A cover is needed for the belt drive on top of a moving dispensing head, 40 a year, removable upward. Measure from the middle of its roof, x to the right and y to the front. Four posts with M4 threads stand at x = -95 and 80, y = 50 either side; the drive beneath spans x = -112 to 105 and 63 mm either side in y, and ends 10 mm under the roof. At the right the head's ram moves up and down: at the top of its stroke it stands inside the hood up to 67.5 mm down, and reaches x = 113 and y = 82; a taller rib on it, out to x = 129, comes up to 155.5 mm down. A cable arm enters at the left front, left of x = -55 and about 100 mm down. Two small tubes and a lead leave to the right at y = -76, 51.5 mm down. A 0.4 kg tube guide is held on the front at x = 105 by M4 screws 71.5 and 122.5 mm down, and reaches 220 mm sideways. The head starts and stops hard.

The hood is a guard and also a bracket, because the tube guide swings from its front wall at every stop. That decides the sheet: 2.5 mm S235 is (2.5 / 1.5)³ = 4.6 times as stiff as 1.5 mm.

It is a box open below, 236 x 200 mm and 150 mm deep. The right wall clears the ram by 2.5 mm, and its lower edge stays 5.5 mm above the taller rib. The front and rear walls run on across the corners, so the front one has its full width where the guide is screwed on, 13 mm from its edge.

A cut-out at the left front starts 96 mm down, above the cable arm, and is open at the bottom. The hood can then be lifted straight off without unplugging anything there. An 18 mm hole on the right takes a grommet for the tubes and the lead, which must be unplugged and drawn out before the hood is taken away. All openings are laser cut before four bends; no tool is needed for 40 a year.

CAD program (FreeCAD, mm):

```python
"""Hood. Drawn upside down: y points to the front, z down from the roof."""

import FreeCAD as App
import Part
from FreeCAD import Vector

EX, EY, EZ = Vector(1, 0, 0), Vector(0, 1, 0), Vector(0, 0, 1)


def pm(half, about=0):
    """The pair of values on either side of a middle."""
    return (about - half, about + half)


def grid(xs, ys, zs):
    """Every point that the given values make."""
    xs, ys, zs = (v if hasattr(v, "__iter__") else (v,) for v in (xs, ys, zs))
    return [(x, y, z) for x in xs for y in ys for z in zs]


def shifted(points, x=0, y=0, z=0):
    return [(p[0] + x, p[1] + y, p[2] + z) for p in points]


CLEAR = {3: 3.4, 4: 4.5, 5: 5.5, 6: 6.6, 8: 9, 10: 11}
Z_BASE_Z = (-220, 213)
HEAD_PLATE_T = 20
HEAD_TOP = Z_BASE_Z[1] + HEAD_PLATE_T
STANDOFF_L = 40
HOOD, HOOD_T, HOOD_X, HOOD_POSTS = (236, 200, 150), 2.5, -45, grid((-140, 35), pm(50), 0)
HOOD_TOP = HEAD_TOP + STANDOFF_L + HOOD_T
HOSE_PORT = (76, 224)
HOSE_ARM_AT = (70, -HOOD[1] / 2 - 8, 178)
HOSE_ARM_T = 16
HOSE_POST_HOLES = grid(-10, HOSE_ARM_T / 2, (-25, 26))


def block(x, y, z):
    """A box between three pairs of limits."""
    return Part.makeBox(x[1] - x[0], y[1] - y[0], z[1] - z[0], Vector(x[0], y[0], z[0]))


def drill(points, way, d, depth):
    """The cylinders to cut away, from each point along way."""
    return [Part.makeCylinder(d / 2, depth, Vector(*p), way) for p in points]


def rounded(x, y, z, r):
    """A block with its two lower edges along y rounded."""
    body = block(x, y, z)
    edges = [e for e in body.Edges
             if abs(e.CenterOfMass.z - z[0]) < 0.001 and abs(e.CenterOfMass.x) > 1]
    return body.makeFillet(r, edges)


def folded(across, depth, t, span):
    """Sheet folded up at both ends of x, bent to an inside radius of one thickness."""
    outside = rounded(pm(across / 2), span, (0, depth), 2 * t)
    inside = rounded(pm(across / 2 - t), span, (t, depth), t)
    return outside.cut(inside)


def pan(length, width, depth, t):
    """A sheet with its outer face on z = 0 and four flanges up, relieved at the corners."""
    ends = folded(length, depth, t, pm(width / 2 - 2 * t - 0.5))
    sides = folded(width, depth, t, pm(length / 2 - 2 * t - 0.5))
    return ends.fuse(sides.rotated(Vector(0, 0, 0), EZ, 90)).removeSplitter()


def closed_pan(length, width, depth, t):
    """A pan whose flanges along x run on over the corners."""
    flanges = [block(pm(length / 2), pm(t / 2, y), (3 * t, depth)) for y in pm((width - t) / 2)]
    return pan(length, width, depth, t).fuse(flanges).removeSplitter()


hood = closed_pan(*HOOD, HOOD_T)
hood = hood.cut(drill(shifted(HOOD_POSTS, -HOOD_X), EZ, CLEAR[4], HOOD_T))
hood = hood.cut(block((-HOOD[0] / 2, -52), (-15, HOOD[1] / 2), (96, HOOD[2])))  # cables, chain and its arm
hood = hood.cut(drill([(HOOD[0] / 2, -HOSE_PORT[0], HOOD_TOP - HOSE_PORT[1])], -EX, 18, HOOD_T))
hood = hood.cut(drill([(HOSE_ARM_AT[0] + x - HOOD_X, HOOD[1] / 2, HOOD_TOP - HOSE_ARM_AT[2] - z) for x, _, z in HOSE_POST_HOLES], -EY, CLEAR[4], HOOD_T))

result = hood.removeSplitter()
Part.show(result)
```
